- Sets the tension of a drive chain: it pushes an axle's bearing block along the frame rail and stops it from creeping back.
- Datum: the axis of an M5 bolt through the rail, on which the part sits flat against the rail's face.
- The block is 8 mm thick. Its flat end must be held anywhere from 8.5 to 11.5 mm from the bolt's axis.
- The chain pulls with up to 1.2 kN. Two screws clamp the block once it is set, and carry most of that.
- The chain's plates run 11 mm off the rail's face.
- Students adjust it by hand with a simple spanner.
- 8 a year.

The block needs 3 mm of continuous adjustment. A set of shims would do it only in steps and would get lost; a jack screw needs a bracket of its own. A round disc bored off centre does it in one piece.

With a 20 mm disc and the hole 1.5 mm from its middle, the edge stands 10 ± 1.5 mm from the bolt, which is the range asked for. Half a turn covers it all. The disc is 8 mm thick, like the block, so it bears on the block's full thickness and stays clear of the chain.

A 3 mm hole, 8 mm from the bolt hole, takes a pin spanner. The bolt hole is 5.1 mm, close on M5, so that little of the setting is lost in play.

It is sawn from bright 6061 bar, whose drawn surface serves as the cam face. A jig places the two holes.

The model, in build123d:

```python
"""Chain cam. Turned on its bolt by a pin spanner, it pushes an end axle's block along the rail's slot and keeps it there.
The origin is the disc's middle, on the rail's face; the bolt's axis is at x = 1.5."""

from build123d import *

BOTTOM = (Align.CENTER, Align.CENTER, Align.MIN)
BLOCK_T = 8
BLOCK_SLIDE = 1.5
CAM_HOLE = 5.1
CAM, CAM_PIN_HOLE, CAM_PIN_AT = 20, 3, 8  # on the rail's inner face

with BuildPart() as cam:
    Cylinder(CAM / 2, BLOCK_T, align=BOTTOM)
    with Locations((BLOCK_SLIDE, 0)):
        Hole(CAM_HOLE / 2)
    with Locations((BLOCK_SLIDE - CAM_PIN_AT, 0)):
        Hole(CAM_PIN_HOLE / 2)

result = cam.part
```
